This circuit board is also the frame of a 40 g quadcopter. Millimetres from its centre, x left, y rearward. 5,000 a year.

- Rotor axes: 55 out on both diagonals. Rubber mounts, 13 across, need a 9 hole in 1.6 plate.
- Leg tabs, 1.6 thick: 7.1 to 9.1 either side of each axis, along the diagonal.
- Motor leads pass up through the arms to 0.6 holes, 25.6 out, 1.3 either side of the diagonal.
- Tray pegs, 1.5: (-13.8, -9.5), (-9.6, 17.6), (15, 1.4).
- Socket tails, 0.5 wide: x ±12, y -0.5 to 13.5, pitch 2.
- Supply holes, 1.1: (12.2, -6.3), (16.8, -6.3).
- USB slots: 1.15 x 0.5 at (-19.4, -3.5 and -10.5); 0.55 x 0.85 at (-16.7, -4.5 and -9.5).
- Radio module, 15.4 x 20, at the rear edge.
- Loads: 14 N up at one axis; 4 N down from an add-on at y = -41.

The board has to carry both circuit and landing loads, so it is FR4, etched and then routed to shape.

A 41 x 42 mm deck holds the electronics. Four arms run out along the diagonals, tapering from about 7.5 to 5.4 mm because the bending moment falls toward the motor. Each has a 13.2 mm ring near its end that backs the rubber mount.

A slot about 2 mm wide lets the motor leads up through each arm. At its inner end 4.9 mm of width remains, and 14 N at 25 mm gives 167 MPa: the highest stress, to be proved by a drop.

The leg slots are 1.8 mm wide, leaving 0.1 mm each side for solder. The outer one runs out through the arm's tip, which becomes a fork.

The front tab has a 4.4 mm neck. With 4 N acting 18 mm away it sees about 38 MPa.

Inside corners of the outline are at least 0.5 mm in radius, to suit the router. Peg holes are 1.7 mm, an easy fit before staking.

The model, in CadQuery:

```python
"""Frame board."""

import math
import cadquery as cq

ROTORS = [("front right", 225, 1, 19), ("rear right", 135, -1, 62), ("rear left", 45, 1, 63), ("front left", 315, -1, 173)]
DIAGONAL = 110
MOTOR_R = DIAGONAL / 2
BOARD_T = 1.6  # four copper layers
DECK_W, DECK_L = 41, 42
ROUTER_R = 0.5  # smallest inside corner of a routed outline
BLEND_R = 1
ARM_ROOT_R, ARM_ROOT_W, ARM_END_R, ARM_END_W = 20, 8, 48, 5.4
RING_D, RING_HOLE = 13.2, 9  # the hole under the grommet
TIP_R = 64.5
SLOT_R, SLOT_END_R, SLOT_ROOT_W, SLOT_END_W = 29, 44, 2.2, 1.9
SOCKET_IN, SOCKET_OUT, SOCKET_W = 6.1, 9.7, BOARD_T + 0.2  # plated slots for the leg's tabs, from the motor's axis; the outer one opens into the fork
NECK_W, PADDLE_W, PADDLE_Y = 4.4, 8.6, -46
EAR_W, EAR_X, EAR_Y = 3, 7.3, -32.4
BAR_W, BAR_L, BAR_Y = 2 * EAR_X + EAR_W, 3.8, -36
LUG_Y, LIP_Y = -22.4, -22.6
STRIP_X = 12
STRIP_Y = 6.5
STRIP_PITCH = 2
STRIP_WAYS = 8
STRIP_HOLE = 0.8
USB_AT, USB_TURN = (-18.1, -7), -90
USB_LEGS = [(x * side, y, w, l) for x, y, w, l in ((3.5, -1.3, 0.5, 1.15), (2.5, 1.4, 0.85, 0.55)) for side in (-1, 1)]
SUPPLY_AT, SUPPLY_PITCH, SUPPLY_HOLE = (12.2, -6.3), 4.6, 1.1
LEAD_PAD_R, LEAD_PAD_V, LEAD_HOLE = 25.6, 1.3, 0.6  # the motors' leads end in plated holes at the arm roots
PEGS = [(-13.8, -9.5), (-9.6, 17.6), (15, 1.4)]
PEG_HOLE = 1.7


def on_arm(bearing, r, v=0.0, z=0.0):
    """The point r out along an arm and v to its left."""
    c, s = math.cos(math.radians(bearing)), math.sin(math.radians(bearing))
    return (r * c - v * s, r * s + v * c, z)


def strip_ways():
    return [(k - (STRIP_WAYS - 1) / 2) * STRIP_PITCH for k in range(STRIP_WAYS)]


def plate(width, length, y):
    """A board-thick rectangle, centred across the board, from y upwards."""
    return cq.Workplane("XY").box(width, length, BOARD_T, centered=(True, False, False)).translate((0, y, 0))


def frame_outline():
    """The routed shape of the frame: deck, four slotted arms with rings and tips, camera tab."""
    arm = (
        cq.Workplane("XY")
        .polyline([(ARM_ROOT_R, -ARM_ROOT_W / 2), (ARM_END_R, -ARM_END_W / 2), (TIP_R, -ARM_END_W / 2), (TIP_R, ARM_END_W / 2),
                   (ARM_END_R, ARM_END_W / 2), (ARM_ROOT_R, ARM_ROOT_W / 2)])
        .close()
        .extrude(BOARD_T)
        .edges("|Z and >X")
        .fillet(BLEND_R)
        .union(cq.Workplane("XY").pushPoints([(MOTOR_R, 0)]).circle(RING_D / 2).extrude(BOARD_T))
    )
    arm = (
        arm.edges("|Z")
        .filter(lambda e: abs(e.Center().y) > 1 and abs(math.hypot(e.Center().x - MOTOR_R, e.Center().y) - RING_D / 2) < 0.01)
        .fillet(BLEND_R)
    )
    ring_hole = cq.Workplane("XY").pushPoints([(MOTOR_R, 0)]).circle(RING_HOLE / 2).extrude(BOARD_T)
    arm_slot = (
        cq.Workplane("XY")
        .polyline([(SLOT_R, -SLOT_ROOT_W / 2), (SLOT_END_R, -SLOT_END_W / 2), (SLOT_END_R, SLOT_END_W / 2), (SLOT_R, SLOT_ROOT_W / 2)])
        .close()
        .extrude(BOARD_T)
        .edges("|Z and <X")
        .fillet(BLEND_R)
        .edges("|Z and >X")
        .fillet(ROUTER_R)
    )

    frame = plate(DECK_W, DECK_L, -DECK_L / 2)
    for _, bearing, _, _ in ROTORS:
        frame = frame.union(arm.rotate((0, 0, 0), (0, 0, 1), bearing))
    frame = (
        frame.edges("|Z")
        .filter(lambda e: abs(abs(e.Center().x) - DECK_W / 2) < 0.01 or abs(abs(e.Center().y) - DECK_L / 2) < 0.01)
        .fillet(2 * BLEND_R)
    )

    ears = (
        cq.Workplane("XY")
        .pushPoints([(x, (EAR_Y + BAR_Y) / 2) for x in (-EAR_X, EAR_X)])
        .slot2D(EAR_Y - BAR_Y + EAR_W, EAR_W, 90)
        .extrude(BOARD_T)
    )
    lugs = (
        cq.Workplane("XY")
        .pushPoints([(x, LUG_Y + EAR_W / 2) for x in (-EAR_X, EAR_X)])
        .slot2D(2 * EAR_W, EAR_W, 90)
        .extrude(BOARD_T)
    )
    frame = (
        frame.union(plate(NECK_W, -BAR_Y, BAR_Y))
        .union(plate(2 * EAR_X, -LIP_Y, LIP_Y))
        .union(plate(PADDLE_W, BAR_Y + BAR_L / 2 - PADDLE_Y, PADDLE_Y).edges("|Z").fillet(ROUTER_R))
        .union(plate(BAR_W, BAR_L, BAR_Y - BAR_L / 2).edges("|Z").fillet(BLEND_R))
        .union(ears)
        .union(lugs)
    )
    inside_corners = [(NECK_W / 2, LIP_Y), (EAR_X - math.sqrt((EAR_W / 2) ** 2 - (LUG_Y - LIP_Y) ** 2), LIP_Y), (EAR_X + EAR_W / 2, -DECK_L / 2),
                      (NECK_W / 2, BAR_Y + BAR_L / 2), (EAR_X - EAR_W / 2, BAR_Y + BAR_L / 2), (PADDLE_W / 2, BAR_Y - BAR_L / 2)]
    frame = (
        frame.edges("|Z")
        .filter(lambda e: any(math.dist((abs(e.Center().x), e.Center().y), c) < 0.01 for c in inside_corners))
        .fillet(ROUTER_R)
    )
    for _, bearing, _, _ in ROTORS:
        for opening in (ring_hole, arm_slot):
            frame = frame.cut(opening.rotate((0, 0, 0), (0, 0, 1), bearing))
    return frame


def leg_sockets():
    """Middle and length, along an arm, of its two plated slots. The edge is routed through the outer one."""
    return [((start + end) / 2, end - start) for start, end in ((MOTOR_R - SOCKET_OUT, MOTOR_R - SOCKET_IN), (MOTOR_R + SOCKET_IN, TIP_R + SOCKET_W / 2))]


def drilled(points, diameter):
    """Board-thick pins where holes go."""
    return cq.Workplane("XY").pushPoints(points).circle(diameter / 2).extrude(BOARD_T)


board = frame_outline()
for _, bearing, _, _ in ROTORS:
    for r, length in leg_sockets():
        board = board.cut(cq.Workplane("XY").pushPoints([on_arm(bearing, r)]).slot2D(length, SOCKET_W, bearing).extrude(BOARD_T))
board = (
    board.cut(drilled(PEGS, PEG_HOLE))
    .cut(drilled([(x, STRIP_Y + y) for x in (-STRIP_X, STRIP_X) for y in strip_ways()], STRIP_HOLE))
    .cut(drilled([SUPPLY_AT, (SUPPLY_AT[0] + SUPPLY_PITCH, SUPPLY_AT[1])], SUPPLY_HOLE))
    .cut(drilled([on_arm(bearing, LEAD_PAD_R, v) for _, bearing, _, _ in ROTORS for v in (-LEAD_PAD_V, LEAD_PAD_V)], LEAD_HOLE))
)
for x, y, w, l in USB_LEGS:
    board = board.cut(
        cq.Workplane("XY", origin=(USB_AT[0], USB_AT[1], 0))
        .transformed(rotate=(0, 0, USB_TURN))
        .pushPoints([(x, y)])
        .slot2D(max(w, l), min(w, l), 90 * (l > w))
        .extrude(BOARD_T)
    )

result = board
```
